This piece closes the front of a round air chamber and carries the output shaft's front bearing. Measure from the shaft axis and from the chamber's middle, z negative toward the output, y up. The housing, with a seal ring in its face, joins at z = -4; the ring also fills a lead-in on this piece's rim of the bore, 0.3 wide and 0.5 long. The chamber goes on into this piece: 46 bore, end wall at z = -8, corners 2.3. M4 cap screws pass through at (±20, 21.5) and (±17.5, -24), and 2.5 mm dowels stand 2.5 mm out of the housing at (±22.4, 15). Two 3 mm pins enter the end wall by 2 mm at (±8.8, 10.9). The bush is 10 mm outside, with a 15 mm flange seated at z = -14.2; an 8 x 1.5 O-ring lies behind it. A centring ring with a 14.04 bore, 2.5 long, sits under that flange. Above the axis the housing leaves an opening 51 wide, up to y = 27, with 5.5 corners; below, its feet end at y = -29. The bush brings up to 620 N across the axis, and the air reaches 8 bar. We need 10,000 a year.

Air at 8 bar can push this piece off with up to 0.8 x π x 23² = 1,330 N, about 330 N a screw, so the screws are no worry; the thin end wall is. It starts at 2.7 mm near the rim and thickens in a shallow cone to 3.7 mm round the bearing, where the pins also enter.

Zinc die casting suits the volume. The die parts at the joint face, and the sides have 1.5 degrees of draft. Chamber, bearing seat, neck and joint are milled, and impregnation closes the pores.

The screw heads sink 4.2 mm into counterbores, which leaves 2 mm of metal under them. The dowel holes are 2.53 mm, a slip fit, so the piece comes off by hand but stays in line with the housing's half of the bore. A 14 mm neck carries the centring ring, which the bush's flange shuts in. The outline above the axis stays 0.25 mm inside the housing's opening.

CAD program (build123d, mm):

```python
"""Cover. z from the chamber's middle, negative toward the output; y up from the shaft axis."""

import math
from build123d import *

THICK = 20.5
HALF = THICK / 2
FOOT = 29  # below the axis
BODY_R = 25.25  # round wall below the axis, and half the width above it
CAST_DRAFT = 1
LEAD_IN = 0.3
BORE_R = 23
WIDTH = 16
CORNER = 2.3
WALL = WIDTH / 2  # each end wall, from the middle of the housing
RIM_LEAD, RIM_ANGLE = 0.3, 30  # lead-in for the seals on both rims of the bore
JOINT = -4
REBATE_R, REBATE_DEPTH = 24.5, 0.8
UPPER_SCREW, UPPER_LOBE = (20, 21.5), 5.25
LOWER_SCREW = (17.5, -24)
LOWER_LOBE = FOOT + LOWER_SCREW[1]
COVER_SCREWS = [(side * x, y) for x, y in (UPPER_SCREW, LOWER_SCREW) for side in (1, -1)]
COVER_CLEAR = 4.5
HEAD_BORE, HEAD_BORE_DEPTH = 7.6, 4.2
DOWEL_D = 2.5
DOWELS = [(22.4, 15), (-22.4, 15)]
DOWEL_PILOT = 2.35
DOWEL_PLAY = 0.03
DOWEL_OUT = 3
REAM_ROOM = 0.7
NOSE_R, NOSE_END, CONE_R = 13.5, -11.7, 24.5  # the cover thickens in a cone toward its middle
GLAND_D = 10.5
GLAND_DEPTH = 1.7
BUSH_D = 10
BUSH_LEAD = 0.5
FLANGE_T = 1
FRONT_BUSH = 5.5
FRONT_FACE = -(WALL + GLAND_DEPTH + FRONT_BUSH - FLANGE_T)
NECK_D = 14
PIN_D = 3
PIN_R = 14
PIN_ANGLE = 39
PIN_PLAY, PIN_HOLE_DEPTH = 0.04, 2.1


def polar(r, angle):
    return r * math.cos(math.radians(angle)), r * math.sin(math.radians(angle))


def slope(angle):
    return math.tan(math.radians(angle))


PINS = [polar(PIN_R, 90 + side * PIN_ANGLE) for side in (1, -1)]
RIM_LENGTH = RIM_LEAD / slope(RIM_ANGLE)


def section(*points):
    """Half of a round piece, from (radius, z) corners."""
    with BuildSketch(Plane.XZ) as half:
        Polygon(*points, align=None)
    return half.sketch


def drafted(shape, start, end, angle):
    """A sketch of the xy plane raised from z = start to end, narrowing by the draft angle."""
    base = Plane((0, 0, start), x_dir=(1, 0, 0), z_dir=(0, 0, math.copysign(1, end - start)))
    with BuildPart() as prism:
        extrude(shape.moved(Location((0, 0, start))), abs(end - start), dir=base.z_dir)
        draft([face for face in prism.faces() if abs(face.normal_at().Z) < 0.5], base, angle)
    return prism.part


def chamber_section(grow=0.0, inner=0.0):
    """The chamber from the radius inner outward, about its middle, larger all round by grow."""
    with BuildSketch(Plane.XZ) as half:
        with Locations((inner, 0)):
            Rectangle(BORE_R + grow - inner, WIDTH + 2 * grow, align=(Align.MIN, Align.CENTER))
        fillet(half.vertices().group_by(Axis.X)[-1], CORNER + grow)
    return half.sketch


def rim_lead():
    """The housing's rebate for the seal ring, between the lead-ins of both rims; only the lead-in is cut from this piece."""
    floor, mouth, inside = JOINT + REBATE_DEPTH, BORE_R + RIM_LEAD, BORE_R - RIM_LEAD
    return section((inside, JOINT - 2 * RIM_LENGTH), (mouth, JOINT), (REBATE_R, JOINT), (REBATE_R, floor), (mouth, floor), (inside, floor + 2 * RIM_LENGTH))


def belly():
    """The outline below the axis that housing and cover share: a round wall and two feet."""
    x, y = LOWER_SCREW
    with BuildSketch() as shape:
        Circle(BODY_R)
        with Locations(Location((x, y), 90), Location((-x, y), 90)):
            Circle(LOWER_LOBE)
        lean = -y * slope(CAST_DRAFT)
        Polygon((x, y), (x + LOWER_LOBE, y), (x + LOWER_LOBE + lean, 0), (-x - LOWER_LOBE - lean, 0), (-x - LOWER_LOBE, y), (-x, y), (0, y / 2), align=None)
        fillet([v for v in shape.vertices() if v.Y < -1 and abs(math.hypot(v.X, v.Y) - BODY_R) < 1e-3 and abs(v.X) > 1], 3)
        split(bisect_by=Plane.XZ, keep=Keep.TOP)
    return shape.sketch


def cover_crown(grow=0.0, bottom=0.0):
    """The cover's outline above the axis, where it tucks into the housing's opening."""
    with BuildSketch() as shape:
        with Locations((0, bottom)):
            Rectangle(2 * (BODY_R + grow), UPPER_SCREW[1] + UPPER_LOBE + grow - bottom, align=(Align.CENTER, Align.MIN))
        fillet(shape.vertices().group_by(Axis.Y)[-1], UPPER_LOBE + grow)
    return shape.sketch


def bush_seat(face):
    """From a chamber wall out to the boss's face: the O-ring's counterbore, then the seat of the bush."""
    r, seat, end = GLAND_D / 2, BUSH_D / 2, abs(face)
    steps = ((0, WALL), (r + LEAD_IN, WALL), (r, WALL + LEAD_IN / slope(RIM_ANGLE)), (r, WALL + GLAND_DEPTH), (seat, WALL + GLAND_DEPTH),
             (seat, end - BUSH_LEAD), (seat + BUSH_LEAD, end), (0, end))
    return section(*[(radius, math.copysign(z, face)) for radius, z in steps])


def drilled(*steps, point=True):
    """A hole down from z = 0 through (diameter, depth) corners, that ends in a drill's point."""
    d, depth = steps[-1]
    with BuildPart() as hole:
        revolve(section((0, 0), *[(w / 2, -z) for w, z in steps], (0, -depth - point * d / 2 / slope(59))), Axis.Z)
    return hole.part


def cover_outline():
    with BuildSketch() as shape:
        add(belly())
        add(cover_crown())
    return shape.sketch


with BuildPart() as cover:
    add(drafted(cover_outline(), JOINT, -HALF, 1.5))
    r = NECK_D / 2
    revolve(section((0, -HALF), (CONE_R, -HALF), (NOSE_R, NOSE_END), (r, NOSE_END), (r, FRONT_FACE + LEAD_IN), (r - LEAD_IN, FRONT_FACE), (0, FRONT_FACE)), Axis.Z)

    # the front of the chamber, seat of the front bush and holes for the two 3 mm pins
    revolve(chamber_section(), Axis.Z, mode=Mode.SUBTRACT)
    revolve(rim_lead(), Axis.Z, mode=Mode.SUBTRACT)
    revolve(bush_seat(FRONT_FACE), Axis.Z, mode=Mode.SUBTRACT)
    with Locations(*[(x, y, -WALL) for x, y in PINS]):
        Hole((PIN_D + PIN_PLAY) / 2, PIN_HOLE_DEPTH)

    # screw and dowel holes
    with Locations(Plane((0, 0, -HALF), z_dir=(0, 0, -1), x_dir=(-1, 0, 0))):
        with Locations(*COVER_SCREWS):
            add(drilled((HEAD_BORE + 0.4, 0), (HEAD_BORE, HEAD_BORE_DEPTH), (COVER_CLEAR, HEAD_BORE_DEPTH), (COVER_CLEAR + 0.2, HALF + JOINT)), mode=Mode.SUBTRACT)
    with Locations(*[(x, y, JOINT) for x, y in DOWELS]):
        d = DOWEL_D + DOWEL_PLAY
        add(drilled((d + 2 * LEAD_IN, 0), (d, LEAD_IN), (d, DOWEL_OUT), (DOWEL_PILOT, DOWEL_OUT), (DOWEL_PILOT, DOWEL_OUT + REAM_ROOM)), mode=Mode.SUBTRACT)

result = cover.part
```
